In a pair of hedge shears, this blade turns on the pivot bolt against a second blade and carries one handle. Datum: pivot centre on the rubbing face, Y backwards along the shut shears' centre line, Z out through this blade.

- Bolt: 9.85 mm shoulder, 0.2 mm radius under its head.
- Ferrule face: centre (−31.3, 70.3, −8.5); handle axis splayed 12° toward −X, dropping 15°.
- From that face: slot 21 × 6 mm; slit 3 mm wide to 16 mm; bores 14 mm to 55.6 and 10 mm to 104.6; 5 mm cross pin at 9 mm.
- The other blade's stop meets this one at X = 0, Y 59 to 64.
- Both blades share one flat outline.
- At least 180 mm of edge, resharpened with a stone; tips cross when shut.
- Worst load: 300 N, 181 mm behind the ferrule face.
- Damp leaves; 100,000 a year.

The slit sets the plate at 3 mm. I blank it from C75S, bend it soft, harden it to 52 HRC and then grind it. The shared outline needs only one die, and its 1.5 mm corners spare the punches.

The heel bends 15° toward the rubbing face, starting 35.5 mm behind the pivot, and grinding stops there. A 20 mm inside radius is gentle on the plate. The lug reaches the centre line to meet the other stop.

The tang's root is 20.6 mm wide, 0.4 mm less than the slot. Its steps are 0.6 mm wider than their bores, so the edges bite into the handle. At the 10.6 mm step the stress is at most 300 × 126 / 56 = about 670 MPa, safe for this steel.

The pivot hole is 10 mm, its outer rim rounded 0.3 mm to clear the bolt's radius. The 13° bevel begins 17 mm ahead of the pivot, and a 35° sharpening finishes just over 200 mm of edge.

The free blade bows evenly toward the other blade over its foremost 200 mm, 1.5 mm at the tip; shut, the two press each other flat. Left flat when free, it could gape from the other blade and fold the leaves instead of cutting them. A jig sets the bow during tempering, and the grinder's magnet draws the blade flat only while it holds it. I ask the other blade's designer for the same bow toward this one.

The part in CadQuery (millimetres):

```python
"""Upper blade. Origin and Z are the brief's, but Y runs along the tang: turn the part 12° about Z, tang toward -X, to bring it to the brief's datum."""

from math import cos, radians, sin, tan
import cadquery as cq

PLATE, BLADE_L = 3, 220
FACE_STOCK = 0.1  # ground off the inner face
BLADE_T = PLATE - FACE_STOCK
PIVOT_HOLE = 10
ROLL_OVER = 0.3  # where the punch enters that hole; it clears the radius under the bolt's head
SPLAY = 12  # of each handle from the centre line
LIFT, BEND_R = 15, 20  # of the heels out of the shearing plane
MID_Z, MID_R = BLADE_T - PLATE / 2, BEND_R + PLATE / 2
BEND_L = radians(LIFT) * MID_R
UPPER_BEND = 35.5  # from the pivot to the start of the bend
BOW, BOW_L = 1.5, 200  # the free blade curves evenly toward the other, so far at its tip; shut, it lies flat
BEVEL_START = 17  # ahead of the pivot
BEVEL = (0.4, 13)  # land at the edge, angle
SHARPENING = (-0.01, 35)  # takes the land to an edge, a hair inside the blank's
WINDOW_R = 6
CORNER_R = 1.5  # sharp corners would chip the punches
EDGE = [(-18, 23), (-12.5, -105), (-1.5, -BLADE_L)]
BACK = [(1.5, -BLADE_L), (12.5, -195), (19.5, -170), (21.5, -145), (20.5, -105), (19, -65), (17.5, -10), (17.5, 30)]
NOTCH = [(-1, 35.5), (-1, 38.5)]
WINDOW = (-15.5, 48.5)
LUG = [(-0.2, 59.5), (-0.2, 65)]  # the bend draws this face onto the centre line
HEEL = (-33.5, 44.5)
TANG_X, ROOT_Y, ROOT_W = -16, 76.5, 20.6
ROOT_L, STEP_L, TANG_L = 16, 55, 100  # behind the ferrule's face
STEP_D, BORE_D = 14, 10  # of the handle's stepped bore
BITE = 0.6  # by which each step is wider than its bore, so that its edges bed into the wood
RAMP_L, POINT_W = 4, 7
TANG = [(ROOT_W, 0), (ROOT_W, ROOT_L - RAMP_L), (STEP_D + BITE, ROOT_L), (STEP_D + BITE, STEP_L - RAMP_L),
        (BORE_D + BITE, STEP_L), (BORE_D + BITE, TANG_L - RAMP_L), (POINT_W, TANG_L)]
PIN_D = 5
PIN_AT = 9


def on_blank(*points):
    """Places given along the shears' centre line, in the blade's own axes."""
    c, s = cos(radians(SPLAY)), sin(radians(SPLAY))
    return [cq.Vector(x * c + y * s, y * c - x * s, 0) for x, y in points]


def bowed(*places):
    """Places on the flat blade, as its bow draws them toward the other one."""
    ahead = on_blank((0, -1))[0]
    drops = [BOW * (max(p.dot(ahead) - BLADE_L + BOW_L, 0) / BOW_L) ** 2 for p in places]
    return [p - cq.Vector(0, 0, drop) for p, drop in zip(places, drops)]


def layer(low, high):
    """All that lies between two heights above the inner face, along its bow."""
    start, end = BOW_L - BLADE_L, -BLADE_L - PLATE
    line = bowed(*on_blank(*[(BLADE_L / 2, y) for y in (BLADE_L, start, (start + end) / 2, end)]))
    below, above = [[p + cq.Vector(0, 0, z) for p in line] for z in (low, high)]
    side = cq.Wire.assembleEdges(
        [
            cq.Edge.makeLine(below[0], below[1]),
            cq.Edge.makeThreePointArc(*below[1:]),
            cq.Edge.makeLine(below[-1], above[-1]),
            cq.Edge.makeThreePointArc(*above[:0:-1]),
            cq.Edge.makeLine(above[1], above[0]),
            cq.Edge.makeLine(above[0], below[0]),
        ]
    )
    return cq.Workplane(obj=cq.Solid.extrudeLinear(side, [], on_blank((-BLADE_L, 0))[0]))


def back_round(back, end, straight):
    """The round between the back's end and a straight side: its place along the back, and its three points."""
    up = cq.Vector(0, 0, 1)
    corner = back.positionAt(end)
    side_normal = up.cross(straight.normalized())
    near, far = end, abs(end - 0.1)
    for _ in range(50):
        at = (near + far) / 2
        back_normal = up.cross(back.tangentAt(at))
        centre = back.positionAt(at) + back_normal * CORNER_R
        if (centre - corner).dot(side_normal) < CORNER_R:
            near = at
        else:
            far = at
    middle = centre - (back_normal + side_normal).normalized() * CORNER_R
    return at, [centre - side_normal * CORNER_R, middle, back.positionAt(at)]


def blade_blank():
    """The outline that both blades share, with the pivot at the origin."""
    inner, outer = [
        [cq.Vector(TANG_X + side * w / 2, ROOT_Y + y, 0) for w, y in TANG] for side in (1, -1)
    ]
    heel, window = on_blank(HEEL, WINDOW)
    edge, back, notch = on_blank(*EDGE), on_blank(*BACK), on_blank(*NOTCH)

    spline = cq.Edge.makeSpline(back)
    first, tip_round = back_round(spline, 0, back[0] - edge[-1])
    last, notch_round = back_round(spline, 1, notch[0] - back[-1])
    sides = [notch_round[0], *notch, window, *on_blank(*LUG), *inner, *outer[::-1]]
    outline = cq.Wire.assembleEdges(
        [
            cq.Edge.makeThreePointArc(outer[0], heel, edge[0]),
            cq.Edge.makeThreePointArc(*edge),
            cq.Edge.makeLine(edge[-1], tip_round[0]),
            cq.Edge.makeThreePointArc(*tip_round),
            spline.trim(spline.paramAt(first), spline.paramAt(last)),
            cq.Edge.makeThreePointArc(*notch_round[::-1]),
            *[cq.Edge.makeLine(a, b) for a, b in zip(sides, sides[1:])],
        ]
    )

    face = cq.Face.makeFromWires(outline)
    others = [window, *tip_round, *notch_round]
    corners = [v for v in face.Vertices() if all((v.Center() - p).Length > 0.001 for p in others)]
    face = face.fillet2D(CORNER_R, corners)
    face = face.fillet2D(WINDOW_R, [min(face.Vertices(), key=lambda v: (v.Center() - window).Length)])
    return (
        cq.Workplane()
        .newObject([face.outerWire()])
        .toPending()
        .moveTo(TANG_X, ROOT_Y + PIN_AT)
        .circle(PIN_D / 2)
    )


def cutting_edge():
    """The line that the wheel follows, from a plate's thickness behind the bevel's root out past the tip."""
    arc = cq.Edge.makeThreePointArc(*on_blank(*EDGE))
    behind = (EDGE[0][1] + BEVEL_START - PLATE) / arc.Length()
    return cq.Edge.makeSpline(
        bowed(arc.positionAt(behind), arc.positionAt(0.5), arc.positionAt(1) + arc.tangentAt(1) * PLATE)
    )


bend_y = UPPER_BEND
way = -1

flat = (
    blade_blank()
    .moveTo(0, 0)
    .circle(PIVOT_HOLE / 2)
    .extrude(2 * PLATE)
    .translate((0, 0, -PLATE))
    .intersect(layer(-FACE_STOCK, BLADE_T))
    .edges(cq.selectors.NearestToPointSelector((0, 0, BLADE_T)))
    .fillet(ROLL_OVER)
)
hinge = [cq.Vector(x, bend_y, MID_Z + way * MID_R) for x in (0, way)]


def section(share):
    plane = cq.Face.makePlane(BLADE_L, BLADE_L, cq.Vector(0, bend_y + share * BEND_L, 0), cq.Vector(0, 1, 0))
    return flat.val().intersect(plane).Faces()[0].outerWire()


def beyond(share):
    return cq.Workplane(origin=(0, bend_y + share * BEND_L, 0)).box(
        BLADE_L, BLADE_L, BLADE_L, centered=(True, False, True)
    )


def bent(shape, share):
    return shape.translate(cq.Vector(0, -share * BEND_L, 0)).rotate(hinge[0], hinge[1], share * LIFT)


sections = [bent(section(k / 8), k / 8) for k in range(9)]
heel = bent(flat.intersect(beyond(1)), 1)
edge = cutting_edge()
blade = flat.cut(beyond(0)).union(cq.Workplane(obj=cq.Solid.makeLoft(sections))).union(heel)

# The inner face is ground up to a bend that comes toward the wheel, and runs out on one that leaves it.
blade = blade.cut(layer(-PLATE, 0).cut(beyond(max(way, 0))))

start, along = edge.positionAt(0), edge.tangentAt(0)

# The bevel's root is exactly upright, like the blank's edge: a cutter that ends a hair off upright can fail to cut.
across = cq.Vector(0, 0, 1).cross(along)
root = cq.Plane(edge.positionAt(PLATE / edge.Length()), across, across.cross(cq.Vector(0, 0, 1)))
ahead = cq.Workplane(root).box(BLADE_L, BLADE_L, BLADE_L, centered=(True, True, False))
for land, angle in (BEVEL, SHARPENING):
    slope = tan(radians(angle))
    blade = blade.cut(
        cq.Workplane(cq.Plane(start, cq.Vector(0, 0, 1).cross(along), along))
        .polyline([(-1, land - slope), (PLATE / slope, land + PLATE), (-1, land + PLATE)])
        .close()
        .sweep(edge)
        .intersect(ahead)
    )

result = blade
```
